On a racing quadcopter's two clockwise rotors (seen from above), a nut clamps the propeller to the motor. Pilots undo it at the field with a spanner, and it is the lowest point of the rotor when the craft lands upside down.

The stud is M5 x 0.8, left-hand. It stands 4.5 mm above a 7.5 mm hub and 5.5 mm above the thinnest spare, 6.5 mm; its last 0.5 mm is a chamfer. The hub is plastic, 13 mm across, with a 5 mm bore. Thrust lifts the propeller against the nut with up to 8.9 N, and the rotor reaches 27,000 rpm, so keep the nut light and round. 4,000 a year.

Drag holds the propeller back against a clockwise shaft, and with a left-hand thread that tightens the nut. I turn it from 6061-T6 aluminium for low mass.

The thinnest hub sets the depth. The nut has to go down over 5.5 mm of stud before it clamps, so the bore is threaded 6.7 mm deep, of which 5.5 mm is full thread, over a tapping hole 7.9 mm deep. With the thick hub, 4 mm of full thread still engages.

The foot is a 9 mm hexagon with its corners turned to 10.2 mm, so it spreads the clamping force on the plastic hub. The full flats are only 2.2 mm high. That is enough for a thin spanner and keeps the corners low.

Above them the nut narrows to a closed dome, 10.2 mm high in all, with a 2.3 mm tip radius. It covers the stud's end, and in an upside-down landing it slides instead of digging in.

CAD program (CadQuery, mm):

```python
"""Left-hand nut."""

import math
import cadquery as cq

STUD_D = 5
NUT_AF, NUT_D, NUT_HEX, NUT_L, NUT_TIP_R, NUT_BULGE = 9, 10.2, 2.2, 10.2, 2.3, 16
NUT_THREAD, NUT_DRILL = 6.7, 7.9  # the bottoming tap leaves 5.5 of full thread, so hubs from 6 mm up are clamped


def nut_dome():
    """The dome's outline (radius, z): its foot, where the flank meets the tip's radius, and the tip."""
    return (NUT_AF / 2 - 0.1, NUT_HEX + 0.6), (NUT_TIP_R * math.sin(math.radians(55)), NUT_L - NUT_TIP_R * (1 - math.cos(math.radians(55)))), (0, NUT_L)


foot, shoulder, tip = nut_dome()
nut = (
    cq.Workplane("XZ")
    .moveTo(0, 0)
    .lineTo(NUT_D / 2, 0)
    .lineTo(NUT_D / 2, NUT_HEX)
    .lineTo(*foot)
    .radiusArc(shoulder, -NUT_BULGE)
    .radiusArc(tip, -NUT_TIP_R)
    .close()
    .revolve(360, (0, 0, 0), (0, 1, 0))
    .intersect(cq.Workplane("XY").polygon(6, NUT_AF / math.cos(math.radians(30))).extrude(NUT_L))
    .cut(cq.Workplane("XY").circle(STUD_D / 2).extrude(NUT_THREAD))
    .cut(cq.Workplane("XY").circle(2.1).extrude(NUT_DRILL))
)

result = nut
```
